This piece joins a small camera to its swivel socket. People grab the camera and turn it, and it must stay where they leave it.

Heights are from the socket's centre:
- The socket is a hollow sphere, 11.1 mm across, with a rubber pad pressing from below. Its mouth on top is 9.2 mm wide, cut straight 3.9 mm behind the centre. The piece goes in from underneath, before the camera is built on.
- The camera's two shells close round it: a 5.7 mm bore from 12.5 to 16 mm, then a pocket 7.4 × 3.8 mm, 2 mm high. The camera must not turn on it or pull off.
- The camera's middle is at 33 mm. A hand may push there with 10 N.
- The part between socket and camera is in sight.

Quantity: 3,000 a year.

Ball, neck and anchor are one piece, because a joint in a 5.5 mm neck would be its weak point. Die-cast zinc gives a true ball and a stiff neck, and 3,000 a year repay the die. Black chrome covers the visible neck and gives the ball a hard skin to slide on.

The ball is 11 mm, 0.1 mm under its socket and too large for the mouth. On top, a 7.2 × 3.6 × 1.8 mm tee locks in the camera's pocket against turning and pulling. Its corners lie 4.0 mm from the centre, inside the mouth's 4.6 mm radius. With its long side across the mouth they reach only 1.8 mm back, short of the straight cut, so it passes the mouth from below.

A tapered hole runs up from under the ball and right through the tee. It removes the thick middle, where a casting would turn porous, and leaves about 1.5 mm of wall in the neck. Its lower rim bears on the rubber pad. Left sharp, it would scrape the pad each time the camera is leaned, and the grip would fade, so it has a 0.5 mm radius. The ball then reaches 4.85 mm below its centre instead of 5.12 mm. The pad's top, when free, lies 4.1 mm below the centre, so the ball still presses 0.75 mm into it.

A 10 N push gives 10 × 28 / 15.5 mm³ = 18 MPa just above the ball, little for zinc.

CAD program (CadQuery, mm):

```python
"""Ball stem."""

import cadquery as cq

BALL_D = 11
CAMERA_UP = 33
STEM_D = 5.5
TEE_Z = -17
TEE = (7.2, 3.6, 1.8)
RIM_R = 0.5  # the hole's lower rim slides on the rubber pad

STEM_TOP = CAMERA_UP + TEE_Z
STEM_CORE = [(0, -BALL_D / 2), (2.05, -BALL_D / 2), (1.3, 4), (1.1, STEM_TOP + TEE[2]), (0, STEM_TOP + TEE[2])]

stem = cq.Workplane("XY").circle(STEM_D / 2).extrude(STEM_TOP)
tee = cq.Workplane("XY").workplane(offset=STEM_TOP).box(*TEE, centered=(True, True, False))
core = cq.Workplane("XZ").polyline(STEM_CORE).close().revolve(360, (0, 0, 0), (0, 1, 0))

result = (
    cq.Workplane("XY")
    .sphere(BALL_D / 2)
    .union(stem)
    .union(tee)
    .cut(core)
    .edges("<Z")
    .fillet(RIM_R)
)
```
